Water is poured into a chiller's tank from outside the cabinet. A short pipe has to lead from the tank, through the cabinet's front wall, to a screwed-on elbow.

Datum: the tank's outer face; distances run outward along the pipe.
- The tank's wall is 1.5 mm stainless 304 with a 39.2 mm hole. The joint must be permanent and watertight.
- The cabinet's wall lies from 27 to 28.5 mm, with a 46 mm hole on the same axis. The pipe must not touch it.
- The elbow has a G1-1/4 union nut, 48 mm across flats, with 13 mm of thread. It seals on the pipe's end and must turn clear of the cabinet's wall.
- The bore should be as wide as the thread allows, for quick filling.
- Distilled water without pressure, and knocks from a filling can.
- 400 a year.

The tank is stainless 304, so the neck is too, and it can be TIG-welded to it. It is turned from hollow bar, which wastes less metal than solid bar with a 35 mm hole.

A spigot 39 mm in diameter and 1.5 mm long fills the tank's hole and centres the neck. Behind it a collar of 41.9 mm, 10 mm long, sits on the tank's face and gives the weld its edge.

The length follows from the walls outside. The cabinet's wall ends at 28.5 mm, and the thread runs from 32 to 46, so the nut turns in front of the wall. Between collar and thread the neck is 39 mm, about the thread's root, so the threading tool runs out freely. It also passes the 46 mm hole with 3.5 mm all round.

The 35 mm bore leaves 2 mm of metal at the waist and under the thread. The end is flat for the elbow's seal, with a 1.5 mm chamfer to start the nut.

CAD program (FreeCAD, mm):

```python
"""Filler neck. Threaded for the elbow's union nut."""

import FreeCAD as App
import Part
from FreeCAD import Vector

WALL = 1.5
NECK_L = 46
NECK_THREAD = (41.91, 2.309)
NECK_THREAD_L = 14
NECK_PILOT = 39


def turned(profile):
    """A profile of (diameter, height), revolved about the Z axis."""
    points = [Vector(diameter / 2, 0, height) for diameter, height in profile]
    face = Part.Face(Part.makePolygon(points + points[:1]))
    return face.revolve(Vector(0, 0, 0), Vector(0, 0, 1), 360)


d, waist, run_out = NECK_THREAD[0], NECK_PILOT, NECK_L - NECK_THREAD_L
piece = turned([(35, -WALL), (waist, -WALL), (waist, 0), (d, 0), (d, 10), (waist, 10), (waist, run_out), (d, run_out), (d, NECK_L - 1.5), (d - 3, NECK_L), (35, NECK_L)])

result = piece
Part.show(result)
```
